The mower feels obstacles with this part: it slides back 6 mm and brings magnets closer to sensors.

Datum: y ahead of the rear axle, x from the middle, z above the ground, in mm.
- Guides: two 6 mm pins with M5 ends at x ±146, z 107, sliding in chassis lugs whose front faces are at y 362. A spring of 9 mm diameter, 22 mm long when fitted, sits on each pin ahead of the lug.
- Sensors: behind a wall at y 383, x ±24, z 107. Ring magnets are 12 x 4 mm, with M4 screws whose heads are 3.1 high.
- A chassis rib at y 403 to 407 has a window, x ±11.5, z 96.6 to 123.
- The nose's front is at y 430, above z 127. Side skirts start at y 292.

Hits: 13.6 kg at 0.43 m/s, 1.3 J. Someone may step on the middle. Keep toes out down to z 50 across the middle 200 mm. Outdoors; 30,000 a year.

It is hit daily, so it is moulded in PP, which bends and comes back. The band is about 3 mm thick, reaches y 443 in the middle and wraps round to y 300 at the sides. Pushed fully back it still stands 7 mm ahead of the nose.

Everything inside points backward, so the mould opens straight with no slides. Two posts hold threaded inserts for the guide pins, and their 6 mm deep pockets grip the springs. Two more hold the magnets, which stay 4.5 mm from the wall at full travel, enough for the screw heads.

A finger over each guide meets the lug after 6 mm, and two tongues in the middle meet the wall at the same time, so a hard hit is shared. The tongues pass through the rib's window and rest on its sill when someone steps on the bumper.

Twelve teeth at 19 mm pitch hang down to z 45 to keep toes out, and run up along the band's inner face to z 80. If they ended at z 59, each would join the band by a neck of about 3.5 x 2.8 mm, which at PP's 30 MPa yields under some 17 N near the tip, while stopping 1.3 J in 6 mm takes about 220 N. Under the band each tooth is 12.4 mm deep from front to back and 2.5 mm thick. Pushed at z 50, 6 mm below the band's edge, it holds 30 x 2.5 x 12.4² / 6 / 6, about 320 N, and near the tip still some 190 N; its root, 24 mm high, is no weaker. The 3 mm band above the teeth bends sooner than they do. Whether it comes back from a full hit on one tooth is to be tried on the first mouldings.

The model, in FreeCAD:

```python
"""Bumper. A finger over each guide and two tongues in the middle are its stops; the tongues also bear a foot's weight.
The nose points to -y here: what lies 443 ahead of the rear axle is at y = -443."""

import math
import FreeCAD as App
import Part
from FreeCAD import Vector

SIDES = (-1, 1)
CHASSIS_WALL = 3
DRAFT = 1
LEAST_DRAFT = 0.6
BUMPER_PLAN = [(0, -443), (50, -441), (105, -435), (152, -418), (182, -386), (194, -345), (198, -298), (199, -270)]
BUMPER_FACE = [(7, 56), (0, 71), (3, 109), (22, 125)]  # inset, z
BUMPER_END, BUMPER_TRAVEL = -300, 6
TEETH, TOOTH_PITCH, TOOTH_TIP, TOOTH_TOP = 12, 19, 45, 80
GUIDE_X = 146
GUIDE_Z = 107
GUIDE_BOSS = 384
GUIDE_LUGS = (362, 337)
SPRING_POCKET = 6
TONGUE_X = 8
TONGUE_Z = (97, 122)
MAGNET_X = 24
MAGNET = (4.5, 12, 4)
SEAL_LINE = [(40, -385, 26), (40, -290, 14), (126, -248, 34), (126, 62, 50), (52, 150, 50)]
SHELF_Z = 138
TUB_DRAFT = 2
SHELF_UNDER = SHELF_Z - CHASSIS_WALL


def tan(degrees):
    return math.tan(math.radians(degrees))


def block(x0, x1, z0, z1, front, back, draft):
    """A block that has the outline (x, z) at front and narrows toward back by the draft; both are distances ahead of the axle."""
    inset = (front - back) * tan(draft)
    return Part.makeWedge(x0, -front, z0, z0 + inset, x0 + inset, x1, -back, z1, z1 - inset, x1 - inset)


def post(x, d, start, end, draft=0.0):
    """A round post or hole at GUIDE_Z, from start to end ahead of the axle: d across at end, wider toward start by the draft."""
    base, way, length = Vector(x, -start, GUIDE_Z), Vector(0, start - end, 0), abs(end - start)
    if draft:
        return Part.makeCone(d / 2 + length * tan(draft), d / 2, length, base, way)
    return Part.makeCylinder(d / 2, length, base, way)


def rib(x, low, high, start, end, tip=1.8):
    """A drafted upright rib from low to high that grows from start to end."""
    side = tip / 2 + abs(end - start) * tan(LEAST_DRAFT)
    return block(x - side, x + side, low, high, start, end, LEAST_DRAFT)


def across(profile, half=260):
    """A side outline (y, z) drawn right across the mower."""
    points = [Vector(-half, y, z) for y, z in profile]
    return Part.Face(Part.makePolygon(points + points[:1])).extrude(Vector(2 * half, 0, 0))


def locate(line, share):
    """The point and the direction at a share of a line's length."""
    point, way = line.getD1(line.parameterAtDistance(share * line.length(), line.FirstParameter))
    return point, way.normalize()


def curve(half, inset=0.0, z=0.0):
    """A smooth symmetric plan through the points of its +x half, moved inward by inset."""
    points = [*((-x, y) for x, y in reversed(half[1:])), *half]
    line = Part.BSplineCurve()
    line.interpolate(Points=[Vector(x, y, z) for x, y in points])
    count = 48
    moved = []
    for k in range(count + 1):
        point, way = locate(line, k / count)
        moved.append(point + Vector(-way.y, way.x, 0) * inset)
    edge = Part.BSplineCurve()
    edge.interpolate(Points=moved, Parameters=[float(k) for k in range(count + 1)])
    return edge


def swept(half, levels):
    """A body through one smooth plan at several (inset, z), shut by a straight line at its back."""
    wires = []
    for inset, z in levels:
        line = curve(half, inset, z)
        back = Part.LineSegment(line.EndPoint, line.StartPoint)
        wires.append(Part.Wire([line.toShape(), back.toShape()]))
    return Part.makeLoft(wires, True, True)


def behind(y):
    return Part.makeBox(520, 260 - y, 300, Vector(-260, y, 0))


def plan_y(half, x, inset):
    """Where a plan crosses x."""
    line = curve(half, inset)
    return min((locate(line, 0.5 + k / 400)[0] for k in range(200)), key=lambda p: abs(p.x - abs(x))).y


NOSE_WALL = -SEAL_LINE[0][1] - 1.2 - (SHELF_UNDER - GUIDE_Z - 5) * tan(TUB_DRAFT)
TONGUE_END, MAGNET_SEAT = NOSE_WALL + BUMPER_TRAVEL, NOSE_WALL + BUMPER_TRAVEL + MAGNET[2] + 4.5
BUMPER_SPRING = (9, 0.8, GUIDE_BOSS - GUIDE_LUGS[0] - 0.1)

(a, z0), (b, z1), (c, z2), (d, z3) = BUMPER_FACE
posts = [post(s * x, size, 450, end, LEAST_DRAFT) for s in SIDES for x, size, end in ((GUIDE_X, 12, GUIDE_BOSS - SPRING_POCKET), (MAGNET_X, 10, MAGNET_SEAT))]
stops = ((GUIDE_X, (GUIDE_Z + 4.3, GUIDE_Z + 14), GUIDE_LUGS[0] + BUMPER_TRAVEL + 0.08, 3), (TONGUE_X, TONGUE_Z, TONGUE_END, 2.4))
posts += [rib(s * x, low, high, 450, end, tip) for s in SIDES for x, (low, high), end, tip in stops]
room = swept(BUMPER_PLAN, [(a + 3.8, z0 - 1), (b + 3, z1 + 0.6), (c + 2.9, z2 - 1.5), (d + 5.8, z3 + 1)])
edges = [across([(-440, z), (BUMPER_END + 1, z + s * 1.5), (BUMPER_END + 1, z - s), (-440, z - s)]) for z, s in ((z0 - 0.1, 1), (z3 + 0.2, -1))]

bumper = swept(BUMPER_PLAN, BUMPER_FACE)
bumper = bumper.cut([room.cut(posts), behind(BUMPER_END)])
bumper = bumper.cut(edges)

# the comb's front stays within the band's wall, so that each tooth is rooted in it up to TOOTH_TOP
teeth, comb = [], swept(BUMPER_PLAN, [(a + 0.05, TOOTH_TIP - 1), (a + 0.05, z0 + 1), (b + 1.5, z1 + 1), (b + 1.5, TOOTH_TOP + 1)])
for k in range(TEETH):
    x = (k - (TEETH - 1) / 2) * TOOTH_PITCH
    front = -plan_y(BUMPER_PLAN, x, b + 1)
    teeth.append(block(x - 1.4, x + 1.4, TOOTH_TIP, TOOTH_TOP, front, front - 18.5, LEAST_DRAFT).common(comb))
bumper = bumper.fuse(teeth).removeSplitter()

bores = [(GUIDE_X, GUIDE_BOSS, 6, 10, 4.5), (MAGNET_X, MAGNET_SEAT, 5, 6, 3.9)]  # place, mouth, the insert's seat, and the core behind it
bumper = bumper.cut([post(s * x, d, mouth - 1, mouth + depth) for s in SIDES for x, mouth, d, depth, _ in bores])
bumper = bumper.cut([post(s * GUIDE_X, BUMPER_SPRING[0], GUIDE_BOSS - SPRING_POCKET - 1, GUIDE_BOSS, DRAFT) for s in SIDES])  # these pockets grip the springs' ends
bumper = bumper.cut([post(s * x, core, mouth + 2, 450, LEAST_DRAFT).common(room) for s in SIDES for x, mouth, _, _, core in bores])

result = bumper
Part.show(result)
```
